We need the part that spreads the push rod's force over the piston of a sealant cartridge. Take the plane where it touches the piston as datum, with the gun's axis through its centre.

The piston runs in a 46 mm bore, and your part follows it in without scraping the wall. The rod arrives from behind on the axis, with a flat end face 7.2 mm across and an M4 thread in it. An M4 x 10 cap screw comes in from the piston's side. Its head is 7 mm across and 4 mm high, and must not touch the piston. The thrust reaches 1,000 N. Sealant residue and rain are normal. The yearly number is 100,000.

A flat washer would leave the screw's head standing against the piston, so I dish the disc. Its middle lies 7 mm behind the rim, and the 4 mm head ends 3 mm short of the piston.

The diameter is 40 mm, which leaves 3 mm all round in the bore. The wall of the dish slopes at 45 degrees between bends of 5 mm radius, an easy shape to press in one thickness. It leaves a flat ring about 2 mm wide at the rim for the piston, and a flat middle nearly 14 mm across for the rod on one side and the screw's head on the other.

The material is 1.52 mm S355 sheet, blanked, dished, pierced and zinc plated. The hole is 4.3 mm, so the rod's end bears on a ring of 26 mm², and 1,000 N gives 38 MPa there.

CAD program (CadQuery, mm):

```python
"""Plunger disc. Its rim, which pushes the cartridge's piston, lies on z = 0."""

import math

import cadquery as cq

DISC_T = 1.52  # 16 gauge
SCREW_D = 4
DISC_D, DISC_HOLE, DISH = 40, SCREW_D + 0.3, 7
DISC_BENDS, DISC_R = [(16, 0), (9, DISH)], 5
d = DISC_D
pierced = True

(x1, z1), (x2, z2) = DISC_BENDS
slope = math.atan2(z2 - z1, x1 - x2)
t = DISC_R * math.tan(slope / 2)  # from a bend's corner to the ends of its arc
tx, tz = t * math.cos(slope), t * math.sin(slope)
nx, nz = DISC_T * math.sin(slope), DISC_T * math.cos(slope)  # across the sloping wall

disc = (
    cq.Workplane("XZ")
    # underside, from the rim inwards
    .moveTo(d / 2, 0)
    .lineTo(x1 + t, z1)
    .tangentArcPoint((x1 - tx, z1 + tz), relative=False)
    .lineTo(x2 + tx, z2 - tz)
    .tangentArcPoint((x2 - t, z2), relative=False)
    .lineTo(0, DISH)
    # top side, back out to the rim
    .lineTo(0, DISH + DISC_T)
    .lineTo(x2 - t, z2 + DISC_T)
    .tangentArcPoint((x2 + tx + nx, z2 - tz + nz), relative=False)
    .lineTo(x1 - tx + nx, z1 + tz + nz)
    .tangentArcPoint((x1 + t, z1 + DISC_T), relative=False)
    .lineTo(d / 2, DISC_T)
    .close()
    .revolve(360, (0, 0, 0), (0, 1, 0))
)
if pierced:
    disc = disc.faces(">Z").workplane().hole(DISC_HOLE)

result = disc
```
